At the foot of an electric leg, this piece joins a cardan fork to a drive plate 74 mm above it, and encloses two belts between them. The datum is the leg's axis at the fork's seat, with y toward the motor. The fork has a 62 mm spigot, 3 mm long, and M10 screws that reach 18 mm past its flange at (±42, ±18). The plate has M8 threads at (±56, -56), (±79, 45), (±79, 150) and (±45, 238.7), and 8 mm dowels, 10 mm proud, at (-79, 10) and (79, 185), whose distance scatters by ±0.07 mm. The belts turn at 63 mm radius about the leg's axis, where the pulley starts at z = 34, and about a motor shaft at y = 158.7 that shifts ±3. With it shift the motor's four M10 screws, whose 16 mm heads stand 6 mm out of the plate into the box at (±58.3, 158.7 ± 58.3), and which are loosened to tighten the belts. The 15 mm wide belts must be changed with the fork in place. The leg pushes or pulls 10 kN. Indoors; 72 a year.

The leg's whole force passes through this box, so it is milled from solid 6061-T6: the fork's side first, then the belt room.

The floor is 18 mm thick and gives the M10 screws their full 18 mm of thread, for 2.5 kN each. It leaves 16 mm under the leg's pulley, so a 15 mm belt passes there on edge. A 136 × 142 mm hatch under the motor's pulley lets the belts out and a key in to the motor's screws, with threads round it for a cover.

The room has a 68 mm radius, 5 mm clear of the belts, and is 3 mm longer at the motor's end for its shift. Its 12 mm corners there clear the heads of the motor's screws by 0.7 mm at full shift. The 22 mm side walls take the M8 screws through their full height. The 15 mm head sinks leave 3.5 mm beside the hatch there, but only 1.5 mm at the end wall. On the outside of that wall they come within 2.5 mm of the face, so the chamfer round the floor is 2 mm and stays 0.5 mm clear of them: they would cut 0.5 mm into one of 3 mm and leave a sharp edge.

One dowel gets a reamed hole. The other gets a slot pointing at it, with 1 mm of room each way, which takes up the scatter.

The model, in CadQuery:

```python
"""Belt housing."""

import math
import cadquery as cq

SPIGOT_D = 62
RECESS_H = 4
YOKE_BOLTS = [(x, y) for x in (-18, 18) for y in (-42, 42)]
HOUSING_R, HOUSING_H, HOUSING_FLOOR, HOUSING_CORNER = 90, 74, 18, 35
CAVITY_R, CAVITY_CORNER = 68, 12
CENTRES = 158.7  # what a 640 mm belt gives on these pulleys
COVER_BOLTS = [(x, CENTRES + y) for x in (-79, 79) for y in (-45, 45)]
TENSION = 3  # the motor shifts so far each way in its slots
HOUSING_BOLTS = [(s * x, y) for x, y in ((56, -56), (79, 45), (79, 150), (45, CENTRES + 80)) for s in (-1, 1)]
HOUSING_DOWEL_D, HOUSING_DOWELS = 8, [(-79, 10), (79, 185)]
DOWEL_FLOAT, DOWEL_PLAY = 1, 0.04  # the second of two ISO 2338 m6 dowels stands in a slot: its room each way along it, and its play across
HOUSING_HEAD_SINK = 16
DOWEL_SINK = 13
PITCH = {3: 0.5, 4: 0.7, 5: 0.8, 6: 1, 8: 1.25, 10: 1.5, 12: 1.75}
CLEAR = {3: 3.4, 4: 4.5, 5: 5.5, 6: 6.6, 8: 9, 10: 11, 12: 13.5}


def dowel_slot(dowels, d):
    """The second dowel's slot, which points at the first one's hole: the hole locates the piece, and the slot only keeps it from turning."""
    (x0, y0), (x1, y1) = dowels
    angle = math.degrees(math.atan2(y1 - y0, x1 - x0))
    width = d + DOWEL_PLAY
    return (
        cq.Workplane("XY", origin=(0, 0, HOUSING_H))
        .pushPoints([(x1, y1)])
        .slot2D(2 * DOWEL_FLOAT + width, width, angle)
        .extrude(-DOWEL_SINK)
    )


def drive_block(r, end, corner, height, z=0):
    """Round about the screw, square about the motor."""
    return (
        cq.Workplane("XY", origin=(0, 0, z))
        .moveTo(-r, 0)
        .threePointArc((0, -r), (r, 0))
        .lineTo(r, CENTRES + end)
        .lineTo(-r, CENTRES + end)
        .close()
        .extrude(height)
        .edges("|Z").edges(">Y")
        .fillet(corner)
    )


def hatch():
    """The opening through which the belts are tightened and changed while the leg stays on its joints."""
    return (
        cq.Workplane("XY", origin=(0, CENTRES, 0))
        .rect(2 * CAVITY_R, 2 * (CAVITY_R + TENSION))
        .extrude(HOUSING_FLOOR)
        .edges("|Z")
        .fillet(CAVITY_CORNER)
    )


def spigot_recess():
    r = SPIGOT_D / 2
    return (
        cq.Workplane("XZ")
        .polyline([(0, 0), (r + 0.5, 0), (r, 0.5), (r, RECESS_H), (0, RECESS_H)])
        .close()
        .revolve(360, (0, 0), (0, 1))
    )


def drilled(points, d, depth, z=0):
    return cq.Workplane("XY", origin=(0, 0, z)).pushPoints(points).circle(d / 2).extrude(depth)


housing = (
    drive_block(HOUSING_R, HOUSING_R, HOUSING_CORNER, HOUSING_H)
    .faces("<Z").edges()
    .chamfer(2)  # stays 0.5 clear of the head sinks at the end wall
    .cut(drive_block(CAVITY_R, CAVITY_R + TENSION, CAVITY_CORNER, HOUSING_H, HOUSING_FLOOR))
    .cut(hatch())
    .cut(dowel_slot(HOUSING_DOWELS, HOUSING_DOWEL_D))
    .cut(spigot_recess())
    .cut(drilled(HOUSING_BOLTS, CLEAR[8], HOUSING_H))
    .cut(drilled(HOUSING_BOLTS, 15, HOUSING_HEAD_SINK))
    # a blind tapped hole is drilled three pitches deeper than its thread
    .cut(drilled(COVER_BOLTS, 5 - PITCH[5], 11 + 3 * PITCH[5]))
    .cut(drilled(COVER_BOLTS, 5, 11))
    .cut(drilled([(y, x) for x, y in YOKE_BOLTS], 10, HOUSING_FLOOR))
    .cut(drilled(HOUSING_DOWELS[:1], HOUSING_DOWEL_D, -DOWEL_SINK, HOUSING_H))
)

result = housing
```
